- Folding arm that carries one rotor of a 151 g drone; 100,000 a year.
- Datum: fold axis; x out along the open arm, y to its left, z up from the underside of the outer beam with its cover on, in mm.
- Hinge: post 4.2 across, up to z 8; spring washer's top at z 2.9; ceiling at z 9.0. The body's window spans z 2.5 to 9.2.
- Folds 116.5° anticlockwise. A sprung bump, nose radius 1.45, presses toward the axis from 205° when open and 88.5° when folded, reaching in to radius 5.9 when free.
- Fixed stop for the open arm: radial face at 282°, radius 6.85 to 11.
- Motor: axis x 76, y -4; 6.0 spigot, three M1.6 screws on radius 5.2, skirt 17.8; 15.7 tall with blades. Folded, it passes under a surface at z 24.2.
- Three 0.8 leads with a 9.0 x 3.8 plug run into the body.
- A 1 mm cover closes the underside.
- A propeller guard hooks on the tip.
- Thrust 0.69 N; knock 10 N at the motor.

The height under the folded surface sets the motor's seat. With 15.7 mm of motor and blades it may stand at z 8.5 at most; I put it at 7.1 and keep 1.4 mm clear.

PC-ABS, injection moulded, takes knocks better than plain ABS. The beam is a channel open below, 12.4 x 10.5 mm with 1.1 mm walls. The window is low, so the root drops to 8.8 mm at its top and gets ribs, tied to a 13 mm eye.

- A hub inside the eye turns on the post. The leads pass beside it and enter through a 1 mm slit, so their plug stays on.
- Two notches, 0.4 mm deep, take the bump.
- A lug meets the stop squarely: 10 x 76 / 8 = 95 N on about 7.4 mm² is 13 MPa.
- A slot in the motor's seat passes the plug.
- Two bosses take the cover's screws, and the rounded tip has a catch for the guard.

The model, in CadQuery:

```python
"""Rear right arm."""

import math
import cadquery as cq

RIB = 1.1
DRAFT = 1.0
SHUT_OFF = 3.0  # the lean of the lead slit's sides, along which the halves of the mould shut on each other
CORNER_R = 0.5
PILOT = 1.35
BOSS = 3.8
REAR_LENGTH = 76.0
CRANK = 4.0
REAR_SWEEP = 25.0
REAR_STEP = 33.0
RAMP = (21.0, 31.0)
REAR_FOLD = 116.5
ARM_W, ARM_H, ARM_WALL, COVER, ARM_PARTING = 12.4, 11.5, 1.1, 1.0, 1.4
EYE_R, EYE_LOW, EYE_HIGH, ROOT_LOW = 6.5, 2.7, 9.0, 3.7
MOTOR_POD_R, MOTOR_POD_H, SEAT_Z = 10.3, 10.2, 7.1
TOE_R, TOE_OUT, TOE_H = 9.2, 3.7, 7.6
STOP_ANGLE, STOP_REACH = 282.0, (6.85, 9.1)  # the radial face on which an open rear arm stops
LEAD_SLIT, LEAD_SLIT_ANGLE = 1.0, 58.0
HUB_D, HUB_BORE, HUB_LOW, RACE_R, LEAD_R = 6.5, 4.45, 2.9, 5.15, 4.2
ROOT_RIBS, HUB_SPOKES = (-2.3, -4.4, -6.5), (170, 245, 320)
NOTCH_R, NOTCH_DEPTH = 1.6, 0.4
MOTOR_SCREW_R, MOTOR_SPIGOT, SEAT_T, BELL_ROOM = 5.2, 6.0, 1.2, 18.4
SEAT_SLOT = (8.8, 4.2)  # with the pilot hole it passes the motor's plug
COVER_CUP = 2.5


def slope(angle):
    return math.tan(math.radians(angle))


def polar(radius, angle):
    return radius * math.cos(math.radians(angle)), radius * math.sin(math.radians(angle))


def placed(x, y, angle):
    """A place on the XY plane, turned about Z."""
    return cq.Location(cq.Vector(x, y, 0), cq.Vector(0, 0, 1), angle)


def row_at(rows, at):
    """The row at a station, on curves that pass through the given rows and never overshoot them."""
    k = max([0] + [i for i in range(len(rows) - 1) if rows[i][0] <= at])
    step = lambda i: rows[i + 1][0] - rows[i][0]
    rate = lambda i, c: (rows[i + 1][c] - rows[i][c]) / step(i)

    def tangent(i, c):
        if i in (0, len(rows) - 1):
            return rate(min(i, len(rows) - 2), c)
        p, q, u, v = rate(i - 1, c), rate(i, c), 2 * step(i) + step(i - 1), step(i) + 2 * step(i - 1)
        return (u + v) / (u / p + v / q) if p * q > 0 else 0

    h, t = step(k), (at - rows[k][0]) / step(k)
    return [(1 + 2 * t) * (1 - t) ** 2 * rows[k][c] + t * (1 - t) ** 2 * h * tangent(k, c) + t * t * (3 - 2 * t) * rows[k + 1][c]
            + t * t * (t - 1) * h * tangent(k + 1, c) for c in range(len(rows[0]))]


def stations(first, last, count):
    return [first + (last - first) * i / (count - 1) for i in range(count)]


def rounded(corners, inset=0.0, height=0.0):
    """A closed outline through corners (x, y) or (x, y, radius), moved inward by inset."""
    points = [cq.Vector(c[0], c[1], height) for c in corners]
    hand = math.copysign(1, sum(a.cross(b).z for a, b in zip(points, points[1:] + points[:1])))
    arcs = []
    for i, (p, corner) in enumerate(zip(points, corners)):
        u, v = (p - points[i - 1]).normalized(), (points[(i + 1) % len(points)] - p).normalized()
        p = p + cq.Vector(-u.y - v.y, u.x + v.x, 0) * (hand * inset / (1 + u.dot(v)))
        if len(corner) < 3 or not corner[2]:
            arcs.append([p])
            continue
        radius = max(corner[2] - inset * math.copysign(1, hand * u.cross(v).z), 0.2)
        half = math.acos(u.dot(v)) / 2
        arcs.append([p - u * (radius * math.tan(half)), p + (v - u).normalized() * (radius / math.cos(half) - radius), p + v * (radius * math.tan(half))])
    edges = []
    for arc, following in zip(arcs, arcs[1:] + arcs[:1]):
        if len(arc) > 1:
            edges.append(cq.Edge.makeThreePointArc(*arc))
        edges.append(cq.Edge.makeLine(arc[-1], following[0]))
    return cq.Wire.assembleEdges(edges)


def prism(corners, start, end, draft=0.0, inset=0.0):
    """An outline extruded from start to end along Z; it narrows toward the end by the draft."""
    base = rounded(corners, inset, start)
    if not draft:
        return cq.Solid.extrudeLinear(base, [], cq.Vector(0, 0, end - start))
    return cq.Solid.makeLoft([base, rounded(corners, inset + abs(end - start) * slope(draft), end)], True)


def rect(x0, x1, y0, y1, radius=0.0):
    return [(x0, y0, radius), (x1, y0, radius), (x1, y1, radius), (x0, y1, radius)]


def peg(at, diameter, start, end, draft=DRAFT):
    """A round boss or hole from start to end along Z; it narrows toward the end by the draft."""
    height = abs(end - start)
    return cq.Solid.makeCone(diameter / 2, diameter / 2 - height * slope(draft), height,
                             cq.Vector(at[0], at[1], start), cq.Vector(0, 0, math.copysign(1, end - start)))


def turned(profile):
    """A profile of (radius, height) revolved about Z."""
    return cq.Workplane("XZ").polyline(profile).close().revolve(360, (0, 0, 0), (0, 1, 0)).val()


def beam_rows(length):
    """Station; near edge (x, y); far edge (x, y); top; radius of the top edges. The near edge is on the pivot's side."""
    near, far, root, (foot, crest) = ARM_W / 2 - CRANK, -ARM_W / 2 - CRANK, EYE_HIGH - 0.2, RAMP
    return [(0, 0.5, 5.9, -1.5, -5.4, root, 1.6), (5, 5.5, 4.4, 3.5, -7.4, root, 1.6), (12, 13, 2.7, 10, -8.9, root, 1.6), (foot, foot + 4, near, foot - 4, -9.8, root + 0.2, 1.7),
            (crest, crest + 4, near, crest - 4, far, ARM_H, 2.2), (length - 20, length - 20, near, length - 20, far, ARM_H, 2.2),
            (length - 13, length - 13, near + 0.5, length - 13, far - 0.5, ARM_H, 2.2), (length - 8, length - 8, near + 2.0, length - 8, far - 2.0, ARM_H, 2.6),
            (length - 3, length - 3, near + 3.6, length - 3, far - 3.6, ARM_H - 0.6, 3.0)]


def beam_section(rows, s, inset):
    _, x1, y1, x0, y0, top, r = row_at(rows, s)
    climb = row_at(rows, s + 0.5)[5] - row_at(rows, s - 0.5)[5]
    place = lambda y, z: cq.Vector(x0 + (x1 - x0) * (y - y0) / (y1 - y0), y, z)
    top, r, low, lean = top - inset * math.hypot(1, 1.3 * climb), max(r - 0.6 * inset, 0.6), -1 - inset, slope(1.5)
    side = [(inset + low * lean, low), (inset + (top - r) * lean, top - r), (inset + top * lean, top), (inset + r + top * lean, top)]
    p = [place(y1 - d, z) for d, z in side] + [place(y0 + d, z) for d, z in side[::-1]]
    return cq.Wire.assembleEdges([
        cq.Edge.makeLine(p[0], p[1]),
        cq.Edge.makeBezier(p[1:4]),
        cq.Edge.makeLine(p[3], p[4]),
        cq.Edge.makeBezier(p[4:7]),
        cq.Edge.makeLine(p[6], p[7]),
        cq.Edge.makeLine(p[7], p[0]),
    ])


def beam(length, inset=0.0):
    """The low root, a straight ramp between two slanting creases, and the outer beam."""
    rows, (foot, crest) = beam_rows(length), RAMP
    root, ramp, outer = (cq.Solid.makeLoft([beam_section(rows, s, inset) for s in stations(*span)])
                         for span in ((3 * inset, foot, 8), (foot, crest, 2), (crest, length - 3 - 2 * inset, 14)))
    return root.fuse(ramp, outer)


def under_arm(step, lift=0.0):
    """What lies below the arm's underside, which steps up toward the root."""
    outline = [(-20, ROOT_LOW), (step - 5.5, ROOT_LOW, 2), (step, 0, 2), (120, 0), (120, -45), (-20, -45)]
    return prism(outline, -30, 30, inset=-lift).moved(cq.Location(cq.Vector(0, 0, 0), cq.Vector(1, 0, 0), 90))


def arm_body(length):
    """Beam, motor pod and the toe that takes a guard."""
    pod = turned([(0, -1.5), (MOTOR_POD_R + 0.1, -1.5), (MOTOR_POD_R - 0.1, MOTOR_POD_H), (0, MOTOR_POD_H)])
    nose = turned([(0, -2), (TOE_R + 0.1, -2), (TOE_R, 4.2), (TOE_R - 0.4, 4.4), (TOE_R - 0.5, TOE_H - 0.8), (TOE_R - 3.5, TOE_H + 0.6), (0, TOE_H + 0.6)])
    return beam(length).fuse(pod.moved(placed(length, -CRANK, 180)), nose.moved(placed(length + TOE_OUT, -CRANK, 180)))


def arm_room(length, inset, under_seat):
    channel = beam(length, inset).cut(peg((length, -CRANK), BELL_ROOM + 1.9 * inset, under_seat + 0.1, 20, -DRAFT))
    return channel.fuse(peg((0, 0), 2 * (MOTOR_POD_R - inset), -3, under_seat).moved(placed(length, -CRANK, 180)),
                        peg((0, 0), 2 * (TOE_R - 0.3 - inset), -2.5, under_seat - 0.5).moved(placed(length + TOE_OUT, -CRANK, 180)))


def parted_round(at, radius, draft):
    """As high as the eye, and drafted both ways from the mould's parting."""
    parting = ROOT_LOW + ARM_PARTING
    profile = [(0, EYE_LOW), *((radius - abs(z - parting) * slope(draft), z) for z in (EYE_LOW, parting, EYE_HIGH)), (0, EYE_HIGH)]
    return turned(profile).moved(placed(*at, 0))


def lead_slit():
    """Opens the eye's slot to the side, so that leads with their plug on are laid in."""
    slit = prism(rect(LEAD_R + 0.3, EYE_R + 0.8, -LEAD_SLIT / 2, LEAD_SLIT / 2), EYE_HIGH + 0.1, EYE_LOW - 0.5, -SHUT_OFF)
    return slit.moved(placed(0, 0, LEAD_SLIT_ANGLE))


def stop_lug():
    """A shoulder on a rear arm's root, with a radial face."""
    inner, outer = (polar(reach, STOP_ANGLE) for reach in (EYE_R - 0.6, STOP_REACH[1]))
    outline, parting = [inner, (*outer, 0.3), (9, -8.3), (8, -7), (4, -6.2)], ROOT_LOW + ARM_PARTING
    return cq.Solid.makeLoft([rounded(outline, abs(z - parting) * slope(0.6), z) for z in (ROOT_LOW + COVER + 0.05, parting, EYE_HIGH - 0.5)], True)


def make_arm(length, step, sweep, fold):
    motor, inboard = (length, -CRANK), 180 + sweep
    screws = [(step + 7, -CRANK), (length - 20, -CRANK)]  # one at the step, one at the far end
    under_seat = SEAT_Z - SEAT_T

    arm = (
        cq.Workplane(obj=arm_body(length))
        .cut(under_arm(step, COVER))
        .union(parted_round((0, 0), EYE_R, DRAFT))
        .cut(arm_room(length, ARM_WALL, under_seat))
    )

    def under_motor_seat(edge):
        if edge.geomType() != "CIRCLE":
            return False
        z = edge.Center().z
        return abs(z - under_seat) < 0.01 or (abs(z - under_seat + 0.5) < 0.01 and edge.radius() < TOE_R - 0.3 - ARM_WALL)

    arm = arm.edges().filter(under_motor_seat).fillet(CORNER_R)  # under the motor's seat

    # Ribs in the shallow root, tied to the eye's ring; they leave a way for the leads
    ribs = [rect(1, step - 1, y - RIB / 2, y + RIB / 2) for y in ROOT_RIBS] + [rect(1, 10.5, -10, ROOT_RIBS[-1])]
    within = beam(length, ARM_WALL / 2)
    for rib in ribs:
        arm = arm.union(prism(rib, ROOT_LOW + COVER + 0.1, ARM_H, -0.7).intersect(within))
    ring = peg((0, 0), 2 * EYE_R - 0.2, EYE_HIGH - 0.7, EYE_LOW, 0.7)
    arm = arm.union(ring.intersect(prism(rect(0, 8, -8, ROOT_RIBS[0] + 0.3), EYE_LOW - 1, EYE_HIGH, -0.7)))
    arm = arm.cut(peg((0, 0), 2 * RACE_R, EYE_LOW - 1, EYE_HIGH - ARM_WALL, 0.8))

    # Hub with its spokes, and the slot beside it by which the motor leads leave the eye
    spoke = prism(rect(HUB_D / 2 - 0.4, RACE_R + 0.4, -RIB / 2, RIB / 2), HUB_LOW + 0.6, EYE_HIGH - 0.5, -0.7)
    for angle in HUB_SPOKES:
        arm = arm.union(spoke.moved(placed(0, 0, angle)))
    arm = arm.union(peg((0, 0), HUB_D, HUB_LOW, EYE_HIGH - 0.5, -0.8))
    arm = arm.cut(turned([(0, HUB_LOW), (HUB_BORE / 2 + 0.15, HUB_LOW), (HUB_BORE / 2, HUB_LOW + 0.3), (HUB_BORE / 2 - 0.06, EYE_HIGH), (0, EYE_HIGH)]))
    lead_slot = (
        cq.Workplane("XY", origin=(0, 0, EYE_HIGH - 1.6))
        .moveTo(*polar(LEAD_R + 0.8, 30))
        .threePointArc(polar(LEAD_R + 0.8, 80), polar(LEAD_R + 0.8, 130))
        .tangentArcPoint(polar(LEAD_R - 0.8, 130), relative=False)
        .threePointArc(polar(LEAD_R - 0.8, 80), polar(LEAD_R - 0.8, 30))
        .tangentArcPoint(polar(LEAD_R + 0.8, 30), relative=False)
        .close()
        .extrude(3)
    )
    arm = arm.cut(lead_slot).cut(lead_slit()).union(stop_lug())

    # Detent notches for the open and the folded arm
    for angle in (inboard, inboard - fold):
        arm = arm.cut(parted_round(polar(EYE_R + NOTCH_R - NOTCH_DEPTH, angle), NOTCH_R, -DRAFT))

    # Motor pocket; pilot, screw holes and lead slot in its seat
    pocket = cq.Workplane(obj=peg(motor, BELL_ROOM, SEAT_Z, ARM_H + 1, -DRAFT)).faces("<Z").edges().fillet(CORNER_R)
    seat = cq.Workplane("XY", origin=(*motor, SEAT_Z - SEAT_T - 0.05))
    arm = (
        arm.cut(pocket)
        .cut(seat.circle(MOTOR_SPIGOT / 2 + 0.1).extrude(SEAT_T + 0.1))
        .cut(seat.polarArray(MOTOR_SCREW_R, 0, 360, 3).circle(0.9).extrude(SEAT_T + 0.1))
        .cut(seat.center(-SEAT_SLOT[0] / 2, 0).rect(*SEAT_SLOT).extrude(SEAT_T + 0.1).edges("|Z").fillet(0.5))
    )

    # Catch for a propeller guard on the toe
    tip = length + TOE_OUT + TOE_R
    arm = arm.union(prism(rect(tip - 1.2, tip - 0.1, -CRANK - 2.8, -CRANK + 2.8, 0.3), 3.5, TOE_H - 0.7, DRAFT))
    arm = arm.cut(prism(rect(tip - 0.55, tip + 1, -CRANK - 1.6, -CRANK + 1.6), 4.4, TOE_H, -DRAFT))

    # Bosses for the cover
    for at in screws:
        arm = arm.union(peg(at, BOSS, COVER_CUP, ARM_H - 0.7, -0.7))
    for at in screws:
        arm = arm.cut(peg(at, PILOT, COVER_CUP, COVER_CUP + 5, 0.5))
    return arm


result = make_arm(REAR_LENGTH, REAR_STEP, REAR_SWEEP, REAR_FOLD)
```
